Two of these join the halves of a grill's lid hinge, one on each side, which makes 20,000 a year. Measured outward from the outer face of the moving cheek, there is a 1 mm washer of 5.3 mm bore, then the fixed cheek, 2.28 mm thick with a 5.3 mm hole, which needs 0.4 mm of free play on each face. The moving cheek is also 2.28 mm thick and has a 3.7 mm hole. The part must be fast in the moving cheek and turn in the fixed one. It goes in from outside as the last step of assembly and isn't taken out again. It carries up to 25 N across its axis, outdoors and near a hot shell.

If a plain rivet were set through both cheeks, it would clamp them and the lid would bind. A shoulder takes the setting force instead.

The shoulder is 5 mm across and 4.08 mm long: washer 1 mm, cheek 2.28 mm and 0.8 mm of play. It seats on the moving cheek, round the smaller hole. A 3.5 mm tail passes through and is set to a 5.5 mm head inside. The program draws the rivet as set, but it must be made with a straight tail, or it won't pass the 3.7 mm hole. The inner head's 42.8 mm³ and the 2.6 mm³ that fills the hole take 4.7 mm of tail beyond the 2.28 mm cheek, so the tail is made 7 mm long. The outer head, 8.5 mm across and 1.8 mm high, keeps the fixed cheek on.

The load acts about 2.5 mm from the moving cheek: 25 × 2.5 = 63 N·mm. On the tail's 4.2 mm³ that is 15 MPa.

Stainless 304 resists rust and can be cold headed. One blow extrudes the tail and a second forms the head, which suits 20,000 a year.

CAD program (CadQuery, mm):

```python
"""Pivot rivet, drawn as set: fast in the moving cheek, its shoulder turns in the fixed one.

z points outward from the underside of the outer head; the moving cheek's outer face lies at z = -4.08.
"""

import cadquery as cq

HINGE_T = 2.28
PIVOT_D = 5
HINGE_PLAY = 0.4
TAIL_D = 3.5
RIVET_HEAD_D = 8.5
SET_HEAD_D = 5.5
RIVET_HEAD_H = 1.8
WASHER_T = 1
SHOULDER_L = HINGE_T + WASHER_T + 2 * HINGE_PLAY


def rivet_profile(tail):
    """Head and shoulder (r, z), then the corners of the tail."""
    return [(0, RIVET_HEAD_H), (RIVET_HEAD_D / 2 - 0.6, RIVET_HEAD_H), (RIVET_HEAD_D / 2, RIVET_HEAD_H - 0.6), (RIVET_HEAD_D / 2, 0), (PIVOT_D / 2, 0),
            (PIVOT_D / 2, -SHOULDER_L), (TAIL_D / 2, -SHOULDER_L), *tail, (0, tail[-1][1])]


def rivet(tail):
    return (
        cq.Workplane("XZ")
        .polyline(rivet_profile(tail))
        .close()
        .revolve(360, (0, 0, 0), (0, 1, 0))
    )


z = -SHOULDER_L - HINGE_T

result = rivet([(TAIL_D / 2, z), (SET_HEAD_D / 2, z), (SET_HEAD_D / 2, z - RIVET_HEAD_H)])
```
